- Road wheel that rolls on the inside of a 95 mm rubber belt and carries a small tracked machine.
- Axle centre 38 mm above the belt's inner face; next wheel 100 mm away.
- Belt's guide lugs: 22 mm wide, 14 mm high, on the wheel's mid-plane.
- Two sealed bearings 15 × 35 × 11, outer faces 28.5 mm from the mid-plane. The axle stands still.
- Fixed caps: a 34 mm step starts 29.2 mm from the mid-plane, and a 41 mm rim starts at 31.65.
- Frame walls 76 mm apart.
- Load up to 950 N on one wheel, at about 210 rpm.
- 0 to 40 °C, mud, spray chemicals. Low weight matters.
- 400 a year.

At 400 a year, turning from sawn bar is quick and needs no mould. 6061 gives about 0.41 kg a wheel; steel would give 1.2 kg. The outside is powder-coated against chemicals, with the bearing seats masked.

The axle height fixes the diameter at 76 mm. A groove 26 mm wide and 16 mm deep clears the lugs by 2 mm on each side and below. The belt then runs on the two outer lands, and the groove's flanks guide it.

The outer rings turn with the wheel, so they must be pressed in. Aluminium widens more than steel in the warmth, hence seats of 34.97 mm. Each bearing goes home against a shoulder at a 30 mm waist and lies 2.5 mm behind the wheel's face, which leaves room for the cap's step.

The width is 62 mm, so the cap's rim stands 0.65 mm off each face. Under the groove 7 mm of metal remains.

CAD program (CadQuery, mm):

```python
"""Roller."""

import cadquery as cq

B6202 = (15, 35, 11)
LUG_H = 14
GROOVE_W = 26
ROLLER_D = 76
ROLLER_W = 62
BEARING_SET = 2.5
WHEEL_GRIP = 0.03  # an N6 bore, at its least: the outer rings turn with the aluminium wheels, which widen in the warmth


def half_section(*points):
    """For a revolve about Z: corners as (diameter, z)."""
    return cq.Workplane("XZ").polyline([(d / 2, z) for d, z in points]).close()


def wheel_section(d, w, bearing):
    """A grooved wheel with a bearing seat at each end."""
    seat, deep = bearing[1] - WHEEL_GRIP, bearing[2] + BEARING_SET
    floor, waist, h = d - 2 * (LUG_H + 2), bearing[1] - 5, w / 2
    half = [(waist, h - deep), (seat, h - deep), (seat, h - 0.5), (seat + 1, h), (d - 4, h), (d, h - 2), (d, GROOVE_W / 2), (floor, GROOVE_W / 2)]
    return half_section(*half, *[(a, -z) for a, z in half[::-1]])


result = wheel_section(ROLLER_D, ROLLER_W, B6202).revolve(360, (0, 0, 0), (0, 1, 0))
```
